Design the moving lower jaw of a clamp that hangs a 12 kg surgical arm on an operating table's side rail, 25 mm high and 10 mm thick with 0.8 mm edge chamfers, or 28.6 x 9.5 mm. Take the rail's lower front edge as datum, x toward the table and z up. The clamp body's flat face lies at x = 0, with a 4.1 mm fillet at its foot; two 10 mm shoulder screws with M8 threads slide in it at y = ±15, z = -13. An M10 knob stud pushes up at x = 8, z = -25. The jaw drops 20 mm to open and must be able to rise 3 mm past the full-size rail. It must pull the rail against the body and stop a loosened clamp from lifting off. A leaning hand pulls it from the body with about 2.8 kN. It is wiped with disinfectant; 120 a year.

Pushing straight up would not pull the rail in, so the jaw meets the rail's lower back edge with a 45° wedge. This also takes up the difference in rail thickness. Behind the wedge a 5.8 mm thick lip rises 8 mm behind the rail. At 1.5 mm a turn, it stays engaged for five turns of the knob.

The floor under the rail lies 4 mm down, which leaves 1 mm when the jaw closes 3 mm further. A 4.1 mm chamfer at the lower back edge clears the body's fillet.

The pull acts above the screws and tips the jaw about its lower back edge. Between them the screws then carry 2.8 x 21.4 / 7.9 = 7.6 kN, or 104 MPa in each M8. The M8 holes go right through for full thread length.

It is milled from 316 bar, 50 mm wide, because disinfectant would attack a plated edge that rubs on the rail. One side profile gives nearly the whole shape.

The model, in build123d:

```python
"""Clamp jaw. Two shoulder screws in the body's slots hold it against the wedge's thrust; its weight opens it.
Its lip stays behind the rail for five turns of the knob, so the loosened clamp slides along the rail and can't be lifted off.
The rail's lower front edge, the brief's datum, lies here at x = 106, z = 159."""

from build123d import *

SLIP = 0.05  # gap between the jaw's back and the body's face
RAIL, RAIL_EDGE = (10, 25, 200), 0.8  # European operating table rail; the wedge also takes the 28.6 x 9.5 American one
RAIL_X, CLAMP_FRONT, CLAMP_WIDE, CLAMP_CORNER = 106, 123, 50, 4.1
CLAMP_LIP, LIP_GAP, LIP_LEAD = 8, 1.2, 1  # the lip rises so far behind the rail, so far off its back; its lead-in
RAIL_TOP = 184
JAW_THICK = 25
JAW_RESERVE = 3
JAW_TOP = RAIL_TOP - RAIL[1]
JAW_UNDER = JAW_TOP - JAW_THICK
GUIDE_Y = 15
GUIDE_Z = 146
JAW_BACK = RAIL_X + SLIP
HANGING = (Align.CENTER, Align.CENTER, Align.MAX)


def facing(origin, z_dir, x_dir=None):
    return (Plane(origin, x_dir, z_dir) if x_dir else Plane(origin, z_dir=z_dir)).location


def hole(d, depth):
    Cylinder(d / 2, depth, align=HANGING, mode=Mode.SUBTRACT)


WEDGE_X = RAIL_X + RAIL[0] - RAIL_EDGE  # where the 45 degree wedge crosses the rail's underside
LIP_X = RAIL_X + RAIL[0] + LIP_GAP
GUIDES = [facing((JAW_BACK, y, GUIDE_Z), (-1, 0, 0)) for y in (-GUIDE_Y, GUIDE_Y)]

back, floor, lip = JAW_BACK, JAW_TOP - JAW_RESERVE - 1, JAW_TOP + CLAMP_LIP
wedge = [(LIP_X, JAW_TOP + LIP_X - WEDGE_X), (WEDGE_X - JAW_TOP + floor, floor)]
with BuildPart() as jaw:
    with BuildSketch(Plane.XZ) as side:
        Polygon((back, JAW_UNDER + CLAMP_CORNER), (back + CLAMP_CORNER, JAW_UNDER), (CLAMP_FRONT, JAW_UNDER), (CLAMP_FRONT, lip),
                (LIP_X + LIP_LEAD, lip), (LIP_X, lip - LIP_LEAD), *wedge, (back, floor), align=None)
        fillet([side.vertices().sort_by_distance(end)[0] for end in wedge], CLAMP_CORNER)
    extrude(amount=CLAMP_WIDE / 2, both=True)
    with Locations(GUIDES):
        hole(8, CLAMP_FRONT - back)

result = jaw.part
```
